We need 3,600 gear wheels a year, three for each robot, that take the drive from a motor's pinion to an intermediate shaft at 14 : 1. The pinion has 13 teeth of module 1 with a profile shift of +0.4, at 97.5 mm centres; the shaft's seat is 20.01 mm with a 6 mm key, and runs 22 mm from a shoulder to a taper bearing, whose inner ring alone may be touched, within 35 mm diameter. Measured from that shoulder, the pinion's teeth reach from -1 to 18 mm and another large wheel turns close by with its face at -1 mm, and the wheel runs in oil with up to 183 N m.

Fourteen times 13 teeth makes 182, and (13 + 182) / 2 is just the 97.5 mm given, so the wheel takes a shift of -0.4 against the pinion's +0.4. The teeth see 183 / 0.091 = 2 kN at most, on a 15 mm face. That asks for hard flanks: 16MnCr5, turned, hobbed, case-hardened and ground. The pinion hangs from its motor, on the taper bearing's side, and bends away under load. Straight flanks would then bear at that end only, so each is ground back by 0.03 mm toward the motor, and crowned by 0.008 mm. The gear grinder sets both as numbers, which stand with the gear's data in the program; the solid leaves them out.

The toothed disc starts 1 mm from the shoulder. It clears the neighbouring wheel by 2 mm, and the pinion overlaps it by 2 mm at each side.

The hub fills the whole 22 mm, and its last 3 mm narrow to 30, so that it meets only the bearing's inner ring. The bore is 0.04 mm under the shaft. That press fit alone carries roughly 250 N m, and the key is a second safeguard. Six 40 mm holes take 0.9 kg out of the disc and leave 12 mm between them.

The part in CadQuery (millimetres):

```python
"""First wheel. The shaft's shoulder lies at z = 157, and z grows toward the taper bearing."""

import math
import cadquery as cq

LEAD = 0.6  # lead-in of every seat and spigot
TIGHT = 0.03
LAY_BEARING = (20, 47, 15.25)
BACKLASH = 0.02  # off each tooth
FIRST_WHEEL = (1, 182, -0.4)  # module, teeth, shift
# The overhung motor pinion bends away under load, so each flank is ground back toward the motor, up z, by 0.03, and crowned by 0.008. The grinder sets both; the solid leaves them out
FIRST_Z = (158, 173)
FIRST_HUB_Z = (157, 179)


def polar(r, angle):
    return (r * math.cos(math.radians(angle)), r * math.sin(math.radians(angle)))


def tip_d(module, teeth, shift):
    return module * (teeth + 2 + 2 * shift)


def tooth_half(module, teeth, shift, r):
    """Half the angle of a 20 degree involute tooth at radius r, in radians."""
    pressure = math.radians(20)
    here = math.acos(min(module * teeth / 2 * math.cos(pressure) / r, 1))
    return (math.pi / 2 + 2 * shift * math.tan(pressure) - BACKLASH / module) / teeth + math.tan(pressure) - pressure - math.tan(here) + here


def toothed(gear, z0, z1):
    """A spur gear between two heights, with a tooth on +x."""
    module, teeth, shift = gear
    tip = tip_d(module, teeth, shift) / 2
    radii = [tip - depth * module for depth in (2.25, 1.1, 0)]
    flank = [(r, math.degrees(tooth_half(module, teeth, shift, r))) for r in radii]
    outline = cq.Workplane("XY", origin=(0, 0, z0))
    for k in range(teeth):
        middle = 360 * k / teeth
        root, mid, top = [polar(r, middle - a) for r, a in flank]
        far_root, far_mid, far_top = [polar(r, middle + a) for r, a in flank]
        outline = outline.lineTo(*root) if k else outline.moveTo(*root)
        outline = outline.threePointArc(mid, top).lineTo(*far_top).threePointArc(far_mid, far_root)
    return outline.close().extrude(z1 - z0)


LAY_KEY = (6, LAY_BEARING[0])  # width and shaft diameter; DIN 6885 A, square


def key_floor(width, shaft_d):
    return shaft_d / 2 - 0.6 * width


def keyway_top(width, shaft_d):
    return key_floor(width, shaft_d) + width + 0.2


def make_first_wheel():
    z0, z1 = FIRST_HUB_Z
    hub = (
        cq.Workplane("XY", origin=(0, 0, z0))
        .circle(44 / 2)
        .extrude(z1 - 3 - z0)
        .faces("<Z").edges().chamfer(0.4 * (FIRST_Z[0] - z0))
        .faces(">Z").edges().chamfer(LEAD)
    )
    collar = (
        cq.Workplane("XY", origin=(0, 0, z1 - 3))
        .circle(30 / 2)
        .extrude(3)
        .faces(">Z").edges().chamfer(LEAD)
    )
    wheel = toothed(FIRST_WHEEL, *FIRST_Z).union(hub).union(collar)

    # bore
    wheel = wheel.faces(">Z").workplane().hole(LAY_BEARING[0] - TIGHT)
    wheel = wheel.faces("<Z or >Z").edges(cq.selectors.RadiusNthSelector(0)).chamfer(LEAD)

    # lightening holes
    wheel = wheel.faces(">Z").workplane().polarArray(104 / 2, 30, 360, 6).hole(40)

    keyway = cq.Workplane("XY", origin=(0, 0, z0)).box(
        keyway_top(*LAY_KEY), LAY_KEY[0], z1 - z0, centered=(False, True, False)
    )
    return wheel.cut(keyway)


result = make_first_wheel()
```
